Fixed tubular arms on the sides of a combat robot hold opponents away. Each arm needs a point that survives repeated hits on steel armour and can be replaced with hand tools.

- The arm is steel tube, 19.05 mm outside with a 1.5 mm wall, cut square at the end.
- An M4 bolt crosses the tube through 4.5 mm holes, 10 mm from that end.
- A side ram puts 2,500 N along the arm. The bolt must not carry it.
- The point itself may not be wider than the tube, or an opponent could hook it.
- It may add up to 25 mm to the arm's length.
- Four are needed a year.

The ram has to reach the tube without loading the bolt, so the tip has a shoulder. The head is 17.5 mm across and the tube's bore 16.05 mm, which leaves a 38 mm² ring in contact: 2,500 N / 38 mm² = 65 MPa, well inside what mild steel tube takes. The bolt passes a 4.5 mm hole with play and only stops the tip from falling out.

The shank is 15.7 mm, an easy fit in the bore. At 25 mm long it runs 15 mm past the bolt, so a glancing blow bears on the tube's wall and not on the bolt. A 0.8 mm chamfer leads it in.

The head is 18 mm long. Its curved flanks run into a 3 mm nose radius, because a sharp point would chip or fold over. It is turned from C45, cross-drilled, then hardened and tempered so that it resists mushrooming yet stays tough.

The part in CadQuery (millimetres):

```python
"""Spike tip."""

import cadquery as cq

ROD_D = 19.05
TIP_L, TIP_D, TIP_NOSE, TIP_BOLT = 18, 17.5, 3, 10
SHANK_D = 15.7
TIP_SHANK = 25
LEAD_IN = 0.8
CLEAR = {3: 3.4, 4: 4.5, 5: 5.5, 6: 6.6}


def tip_ogive():
    """Radius of the flank that runs from the shoulder into the round nose, and the (r, z) where the two meet."""
    flank = ((TIP_L - TIP_NOSE) ** 2 + (TIP_D / 2) ** 2 - TIP_NOSE**2) / (TIP_D - 2 * TIP_NOSE)
    share = TIP_NOSE / (flank - TIP_NOSE)
    return flank, ((flank - TIP_D / 2) * share, (TIP_L - TIP_NOSE) * (1 + share))


flank, blend = tip_ogive()
tip = (
    cq.Workplane("XZ")
    .moveTo(0, -TIP_SHANK)
    .lineTo(SHANK_D / 2 - LEAD_IN, -TIP_SHANK)
    .lineTo(SHANK_D / 2, LEAD_IN - TIP_SHANK)
    .lineTo(SHANK_D / 2, 0)
    .lineTo(TIP_D / 2, 0)
    .radiusArc(blend, -flank)
    .radiusArc((0, TIP_L), -TIP_NOSE)
    .close()
    .revolve(360, (0, 0), (0, 1))
)
bolt = cq.Workplane("XZ").moveTo(0, -TIP_BOLT).circle(CLEAR[4] / 2).extrude(ROD_D, both=True)

result = tip.cut(bolt)
```
